Two rows of battery cells stand side by side, and the pack's two poles sit next to each other at their front end. One part has to keep the rows apart, and stop a dropped tool from bridging busbars or poles at up to 58.4 V.

Datum: middle of the rows' length, at the cells' underside; mm.

- The gap between the rows is 1 wide. The cans reach 198.2 forward and back, and 129.7 up.
- The live pole tabs reach 209.3 forward, and their bolts 153 up.
- A pressure plate crosses from 199.7 to 219.7 forward; its top is at 133.7.
- One live link must cross between the rows from 158.3 to 190.3 back, with its underside at 132.7 on the cells' posts and 136.7 where it humps over the gap.
- The cover's lining is at 162.8.
- Flame-retardant; 3,000 a year.

The gap sets the thickness: one 1 mm sheet of V0 polycarbonate, stiff enough to stand above the cells on its own. A steel-rule die cuts the whole outline at once, so the steps cost nothing.

Between the cans the sheet runs 198.2 mm each way. Above them it rises to 161 mm, 8 mm over the pole bolts and 1.8 mm short of the cover's lining.

At the front a nose reaches 219.7 mm, about 10 mm past the pole tabs. Its lower edge is at 135.2 mm, so it passes 1.5 mm over the pressure plate.

At the rear the tall part stops at 149.4 mm, 8.9 mm before the link. From there the edge drops to 128.7 mm, 8 mm below the link's underside where it crosses the gap. All corners have a 2 mm radius.

The model, in CadQuery:

```python
"""Middle liner. It rises as a barrier between the two rows' busbars and between the poles, and leaves room only for the row link.
Drawn lying flat, with the datum at the origin: +X is to the rear, +Y is up, and Z is the thickness."""

import cadquery as cq

SKIN = 1.2
FILM = 0.5
CELL_T = 47.8
CAN_H = 129.7
CELLS = 8
LINER = 1
FOAM_FITTED = 2
PITCH = CELL_T + FOAM_FITTED
STACK = CELLS * PITCH + 2 * FILM
GAP_AT = [(k - CELLS / 2) * PITCH for k in range(CELLS + 1)]
CELL_Z = SKIN + FILM
CAN_TOP = CELL_Z + CAN_H
SHEET_H, BARRIER_H = CAN_H - 1, 161
CARRIER_WALL = 2
DECK_Z = CAN_TOP + CARRIER_WALL
SPONGE_FITTED = 2
BAR_Z = DECK_Z + SPONGE_FITTED
PRESS_PLATE = 20

end, nose, step, chin = CELLS * PITCH / 2 - 1, -STACK / 2 - PRESS_PLATE, GAP_AT[-2], BAR_Z + 1.5 - CELL_Z
outline = [(-end, 0), (end, 0), (end, SHEET_H), (step, SHEET_H), (step, BARRIER_H), (nose, BARRIER_H), (nose, chin), (-end, chin)]
liner = cq.Workplane("XY").polyline(outline).close().extrude(LINER).edges("|Z").fillet(2)

result = liner
```
